At the end of each of the drone's six arms one body carries motor, controller and lamp, and on four of them a nozzle too. The origin is where the rotor's upright axis crosses the arm's; x points outward. The arm is a 30 mm tube ending at x = 30, with side holes for M3 screws at x = -29 and an 18 mm cable hole on top at x = -121. The motor's base takes four M3 screws at (±15, ±24), and its lower bearing, 22 mm across, starts 6 mm above the seat and needs backing. The controller board, 88 x 33 mm, is centred at x = -90, has M3 screws at ±(39.5, 12) from there, and needs cooling, for which a soft 2.5 mm thermal pad is squeezed under it. Its other two corners have notches, 6 mm along x and 6.5 mm across, that leave room for the lid's two M3 screws. A gasket under the lid, a rubber seal round the motor's leads and a rubber bush in the cable hole keep water out. A nozzle holder bolts on below with two M3 screws 28.4 mm apart, and a lamp's cup, 32.5 mm inside, goes over the outer end. Thrust reaches 118 N and torque 3.8 N m. It is hosed daily; 6,000 a year.

Separate clamp, motor mount and controller box would need joints, and each joint would block heat. At 6,000 a year one A380 die casting pays, and the controller then cools through the whole body in the rotor's wash.

The clamp is 35 mm across over a bored 30.05 mm seat, so its wall is 2.5 mm. A 1.6 mm slit below is closed by two M3 screws at x = ±20, and two side screws enter the tube so that the pod can't turn or slip off.

The motor's seat lies 20 mm above the arm's axis, with a raised ring 0.3 mm under the lower bearing. The controller's case, 96 x 40 mm, reaches inboard on top of the tube. A saddle under its far end rests on the tube, where a strap can hold it. A notch toward the motor lets its leads in.

Below, a foot has the nozzle's two threads. The outer end is stepped to 32.4 mm for the lamp.

The part in FreeCAD (millimetres):

```python
"""Pod housing. One casting: the tube clamp with its foot, the motor's seat, and the controller's case."""

import math
import FreeCAD as App
import Part
from FreeCAD import Vector

M3_CLEAR = 3.4
TUBE_D = 30
CROSS_SCREW_Y = 20
CLAMP_BORE = TUBE_D + 0.05  # play to slide onto the tube
SLIT = 1.6
POD_X, POD_D, POD_TOP, POD_PLATE, POD_FOOT = (-36, 42), 35, 20, 16.5, -30
POD_NOSE_D, POD_NOSE_L = 32.4, 4
POD_SCREW_X = -29
POD_CLAMP_X, POD_CLAMP_Z, POD_WEB = 20, -21.5, 10
NOZZLE_HOLES = [(12, 7.6), (-12, -7.6)]  # two M3, 28.4 apart: the usual nozzle mount
MOTOR_HOLES = [(x, y) for x in (-15, 15) for y in (-24, 24)]
CASE_X, CASE_L, CASE_W, CASE_TOP, CASE_WALL = -90, 96, 40, 35, 2.4
CASE_FLOOR = POD_PLATE + 2
CASE_SADDLE, CASE_SADDLE_X, CASE_SADDLE_Z = (5, 24), CASE_X - CASE_L / 2 + 3.5, 11  # length and width, place, foot
CASE_SCREWS = [(CASE_X + x, y) for x, y in ((-43, 15), (43, -15))]
ESC_Z = 20.5
ESC_HOLES = [(-39.5, -12), (39.5, 12)]
ESC_SCREWS, CASE_TAP = [(CASE_X + x, y) for x, y in ESC_HOLES], 7
CABLE_HOLE_X, CABLE_HOLE_D = -121, 18
PHASE_W = 15
PHASE_SILL = POD_TOP + 0.2
BEARING = (10, 22, 6)  # 6900
BEARING_Z = (26, 40)
XY = App.Placement()
XZ = App.Placement(Vector(0, 0, 0), App.Rotation(Vector(1, 0, 0), 90))
ALONG_X = App.Placement(Vector(0, 0, 0), App.Rotation(Vector(0, 1, 0), Vector(0, 0, 1), Vector(1, 0, 0)))


def tan(angle):
    return math.tan(math.radians(angle))


def both_sides(half):
    return [*half, *((x, -y) for x, y in reversed(half) if y)]


def outline(points, z, corner=0, inset=0):
    """The closed wire through counterclockwise points, with rounded corners, its sides moved inward by the inset."""
    points = [Vector(x, y, z) for x, y in points]
    corners = []
    for i, point in enumerate(points):
        before = (point - points[i - 1]).normalize()
        after = (points[(i + 1) % len(points)] - point).normalize()
        n1 = Vector(-before.y, before.x, 0)
        n2 = Vector(-after.y, after.x, 0)
        miter = (n1 + n2) * (1 / (1 + n1.dot(n2)))
        if corner:
            turn = 1 if before.cross(after).z > 0 else -1
            centre = point + miter * (turn * corner)
            r = turn * corner - inset  # negative in a hollow corner
            middle = (n1 + n2).normalize()
            corners.append([centre - n1 * r, centre - middle * r, centre - n2 * r])
        else:
            corners.append([point + miter * inset])
    edges = []
    for i, bend in enumerate(corners):
        edges.append(Part.LineSegment(corners[i - 1][-1], bend[0]).toShape())
        if corner:
            edges.append(Part.Arc(*bend).toShape())
    return Part.Wire(edges)


def rectangle(length, width, at=(0, 0)):
    return [(at[0] + i * length / 2, at[1] + j * width / 2) for i, j in ((-1, -1), (1, -1), (1, 1), (-1, 1))]


def prism(points, start, end, draft=0, plane=XY, corner=0):
    """The outline extruded along the plane's normal; it narrows toward the end by the draft, or widens if that is negative."""
    base = outline(points, start, corner)
    if draft:
        top = outline(points, end, corner, abs(end - start) * tan(draft))
        solid = Part.makeLoft([base, top], True, True)
    else:
        solid = Part.Face(base).extrude(Vector(0, 0, end - start))
    return solid.transformed(plane.toMatrix())


def pillow(points, half, plane, draft):
    """The outline extruded to both sides of a parting plane, with draft."""
    return [prism(points, 0, side * half, draft, plane) for side in (1, -1)]


def turned(profile, plane=XY):
    """The (radius, height) profile revolved about the plane's normal."""
    points = [Vector(r, 0, z) for r, z in profile]
    face = Part.Face(Part.makePolygon(points + points[:1]))
    return face.revolve(Vector(0, 0, 0), Vector(0, 0, 1), 360).transformed(plane.toMatrix())


def rod(start, end, d, draft=0):
    """A round bar from point to point; it narrows toward the end by the draft."""
    start = Vector(*start)
    way = Vector(*end) - start
    if draft:
        return Part.makeCone(d / 2, d / 2 - way.Length * tan(draft), way.Length, start, way)
    return Part.makeCylinder(d / 2, way.Length, start, way)


def posts(places, start, end, d, draft=0):
    return [rod((x, y, start), (x, y, end), d, draft) for x, y in places]


def across(x, z, half, d, draft=0):
    """A bar or hole along y, to both sides of the middle."""
    if draft:
        return [rod((x, 0, z), (x, side * half, z), d, draft) for side in (1, -1)]
    return [rod((x, -half, z), (x, half, z), d)]


def block(x0, x1, y0, y1, z0, z1):
    return Part.makeBox(x1 - x0, y1 - y0, z1 - z0, Vector(x0, y0, z0))


def case_prism(start, end, draft, by=0.0):
    points = rectangle(CASE_L - 2 * by, CASE_W - 2 * by, (CASE_X, 0))
    return prism(points, start, end, draft, corner=max(5 - by, 1.5))


def joined(shape, parts):
    return shape.multiFuse(parts).removeSplitter()


machined = True

x0, x1 = POD_X
foot = [(-13, POD_FOOT), (13, POD_FOOT), (13, POD_FOOT + 4), (0, POD_FOOT + 4.4), (-13, POD_FOOT + 4)]
seat = both_sides([(28, 11), (20, 29), (-20, 29), (-32, 13), (-45, 13)])
saddle = prism(rectangle(*CASE_SADDLE, (CASE_SADDLE_X, 0)), POD_PLATE, CASE_SADDLE_Z, 3, corner=1)

pod = turned([(0, x0), (POD_D / 2 - 1, x0), (POD_D / 2, x0 + 1), (POD_D / 2, x1 - POD_NOSE_L), (POD_NOSE_D / 2, x1 - POD_NOSE_L), (POD_NOSE_D / 2, x1), (0, x1)], ALONG_X)
pod = joined(pod, pillow([(-26, POD_FOOT + 1), (26, POD_FOOT + 1), (28, -14), (-28, -14)], 2.5, XZ, 3))
pod = joined(pod, [boss for x in (-POD_CLAMP_X, POD_CLAMP_X) for boss in across(x, POD_CLAMP_Z, POD_WEB / 2, 6.6, 3)])
pod = joined(pod, across(POD_SCREW_X, 0, CROSS_SCREW_Y, 9.5, 3))
pod = joined(pod, [prism(foot, -30, 30, plane=ALONG_X).common(prism(both_sides([(27, 0), (26, 13), (-26, 13), (-27, 0)]), POD_FOOT, 0))])
pod = joined(pod, pillow(rectangle(60, 6, (-4, POD_PLATE - 1.5)), 9, XZ, 3))
roof = [(-29, POD_PLATE), (0, POD_PLATE - 0.55), (29, POD_PLATE), (29, POD_TOP), (-29, POD_TOP)]
pod = joined(pod, [prism(seat, POD_PLATE - 0.6, POD_TOP, 1.2, corner=4).common(prism(roof, -50, 30, plane=ALONG_X))])
pod = joined(pod, [turned([(8.4, POD_TOP), (BEARING[1] / 2 - 0.1, POD_TOP), (BEARING[1] / 2 - 0.4, BEARING_Z[0] - 0.3), (8.8, BEARING_Z[0] - 0.3)])])  # pilot that backs the lower bearing
pod = joined(pod, [case_prism(POD_PLATE, CASE_TOP, 1.2)])
pod = pod.cut(case_prism(CASE_FLOOR, CASE_TOP, -2.4, CASE_WALL + 0.4))
pod = joined(pod, [saddle.cut(rod((CASE_X - CASE_L, 0, 0), (x0, 0, 0), CLAMP_BORE))])  # the strap draws the case onto the tube here
pod = joined(pod, posts(CASE_SCREWS, CASE_FLOOR, CASE_TOP, 8, 2.4))
pod = joined(pod, posts(ESC_SCREWS, CASE_FLOOR, ESC_Z, 7, 5))
pod = pod.cut(prism(rectangle(8, PHASE_W, (CASE_X + CASE_L / 2 - 1, 0)), PHASE_SILL, CASE_TOP, -2.5))  # way for the motor's leads
pod = pod.cut(posts([(CABLE_HOLE_X, 0)], POD_PLATE, CASE_FLOOR, CABLE_HOLE_D + 1, -5))
if machined:
    pod = pod.cut(rod((x0, 0, 0), (x1, 0, 0), CLAMP_BORE))
    pod = pod.cut(block(x0, x1, -SLIT / 2, SLIT / 2, POD_FOOT, -10))
    pod = pod.cut(posts(MOTOR_HOLES, POD_PLATE - 1, POD_TOP, M3_CLEAR))
    pod = pod.cut(posts(NOZZLE_HOLES, POD_FOOT, POD_FOOT + 6, 3))
    pod = pod.cut(posts(CASE_SCREWS, CASE_TOP, CASE_TOP - CASE_TAP, 3))
    pod = pod.cut(posts(CASE_SCREWS, CASE_TOP, CASE_TOP - CASE_TAP - 2, 2.5))
    pod = pod.cut(posts(ESC_SCREWS, POD_PLATE, ESC_Z, 3))
    pod = pod.cut(across(POD_SCREW_X, 0, POD_D, 3))
    for x in (-POD_CLAMP_X, POD_CLAMP_X):
        pod = pod.cut([rod((x, 0, POD_CLAMP_Z), (x, -POD_WEB, POD_CLAMP_Z), M3_CLEAR), rod((x, 0, POD_CLAMP_Z), (x, POD_WEB, POD_CLAMP_Z), 3)])

result = pod.removeSplitter()
Part.show(result)
```
